A round steel lid of 10.3 kg closes a vacuum pump. Once the bolts are out, a fitter frees it and lifts it by hand, with the other hand under the rim. It needs a grip on top.

The lid's top is flat S235, at least 7 mm thick inside radius 174 mm. Bolt heads and lifting eyes start at radius 194 mm, and a spanner has to get round them, so stay inside radius 175 mm. Nothing may pierce the lid, which holds vacuum.

The load is the lid's weight, about 100 N. Hands may be gloved and oily. The shop is dry, and the pump is painted. 120 a year.

A hood that the fingers reach under holds better in an oily glove than a knob. I cut it from 3 mm S235 and bend it: an upright web, a hood over it and a cheek at one end, all from one blank with a 7 mm relief where the bends meet. It is welded on, since the lid may not be drilled.

The hood is 36 mm high outside, which leaves 33 mm for gloved fingers. It reaches out 38 mm at the cheek and tapers to 15 mm at the other end. Left square, as cut, its edges would bite into a bare hand that lifts 100 N. So I round them to 1 mm, from the cheek's foot along the front of the hood and round its narrow end, and the hood's two front corners to 5 mm, all before the grip is welded on. The relief and the ears, where no finger pulls, are only deburred.

With the whole 100 N at the middle of a 38 mm hood, the bend sees roughly 100 x 17 / 177 = 10 MPa, so 3 mm is ample.

The web's foot runs on to 180 mm as two ears 29 mm high, which gives a long weld. There is a 6 mm hole in one ear and another in the cheek.

CAD program (build123d, mm):

```python
"""Cover bracket. A hooded grip: the web stands on y = 0, and the hood opens toward -y and widens toward its cheek.

The origin lies on the lid's top, 100 mm from the lid's centre, and -y points straight out to the rim.
"""

from build123d import *

HOOD_L = 132
HOOD_W = 38
HOOD_H = 36
HOOD_T = 3
EAR_L, EAR_H, EAR_HOLE_AT, HOOD_HOLE, HOOD_NARROW, HOOD_RELIEF = 180, 29, (-82, 22), 6, 15, 7
HOOD_CORNER, HOOD_EDGE = 5, 1  # rounded for bare hands


def sheet_section(points, t, radius):
    """The section of formed sheet about a middle line with rounded corners."""
    with BuildSketch() as section:
        with BuildLine():
            FilletPolyline(*points, radius=radius)
        trace(line_width=t)
    return section.sketch


def strip(points, t, width):
    """Sheet bent with an inside radius of one thickness."""
    with BuildPart() as part:
        with BuildSketch(Plane.XZ):
            add(sheet_section(points, t, 1.5 * t))
        extrude(amount=width / 2, both=True)
    return part.part


HOOD_WEDGE = [(HOOD_RELIEF - HOOD_L / 2, -HOOD_NARROW), (HOOD_RELIEF - HOOD_L / 2, -HOOD_W), (HOOD_L / 2 - HOOD_RELIEF, -HOOD_W)]

end, top, half = (HOOD_L - HOOD_T) / 2, HOOD_H - HOOD_T / 2, HOOD_L / 2 - HOOD_RELIEF
with BuildPart() as part:
    with Locations((0, -(HOOD_W + HOOD_RELIEF) / 2)):
        add(strip([(half, top), (end, top), (end, 0)], HOOD_T, HOOD_W - HOOD_RELIEF))
    web = [(-HOOD_W, top), (-HOOD_T / 2, top), (-HOOD_T / 2, 0)]
    add(strip(web, HOOD_T, 2 * half), rotation=(0, 0, 90))
    with BuildSketch():
        Polygon(*HOOD_WEDGE, align=None)
    extrude(amount=HOOD_H, mode=Mode.SUBTRACT)
    corners = part.edges().filter_by(Axis.Z).group_by(Axis.Z)[-1].sort_by(Axis.Y)
    fillet(corners[:2], HOOD_CORNER)  # the third lies in the relief
    uprights = part.edges().filter_by(Axis.Z).group_by(Axis.Y)[0].sort_by(Axis.Z)
    fillet(uprights[:2], HOOD_EDGE)  # runs on from the cheek's front edges round the hood
    with BuildSketch(Plane.XZ):
        Rectangle(EAR_L, EAR_H, align=(Align.CENTER, Align.MIN))
        with Locations(EAR_HOLE_AT):
            Circle(HOOD_HOLE / 2, mode=Mode.SUBTRACT)
    extrude(amount=HOOD_T)
    with BuildSketch(Plane.YZ), Locations((-HOOD_W / 2, HOOD_H / 2)):
        Circle(HOOD_HOLE / 2)
    extrude(amount=HOOD_L, mode=Mode.SUBTRACT)

result = part.part
```
